- Keeps a lithium pouch battery in its open tray when a small robot is carried, knocked or turned over.
- Datum: the battery's top face, 20 x 29 mm; the battery is 5 mm thick and weighs 6 g.
- A flat land, 12 x 16 mm, under the robot's removable cover faces the battery's middle at 3 mm.
- The battery thickens with age and must not be pressed hard or at a point.
- The pad has to come away with the cover, leaving the battery free.
- Indoors; one per robot, 100 a year.

Holding the battery takes little: upside down it weighs 0.06 N. The harder demand is to let it swell, so the pad is soft and thick. At 4 mm in a 3 mm gap it starts squeezed by a quarter. If the battery grows by 0.5 mm, the squeeze rises only to 1.5 mm in 4.

The pad covers the whole 12 x 16 mm land, which spreads the force over 192 mm² in the middle of the pouch and keeps it off the edges. Its corners are rounded to 1 mm.

It is laser-cut from self-adhesive foam. The sticky face goes on the cover's land, so lifting the cover frees the battery.

CAD program (CadQuery, mm):

```python
"""Cell pad."""

import cadquery as cq

PAD_R = 1
CELL_PAD_L = 16
CELL_PAD_W = 12
CELL_PAD_T = 4

result = (
    cq.Workplane("XY")
    .rect(CELL_PAD_W, CELL_PAD_L)
    .extrude(CELL_PAD_T)
    .edges("|Z")
    .fillet(PAD_R)
)
```
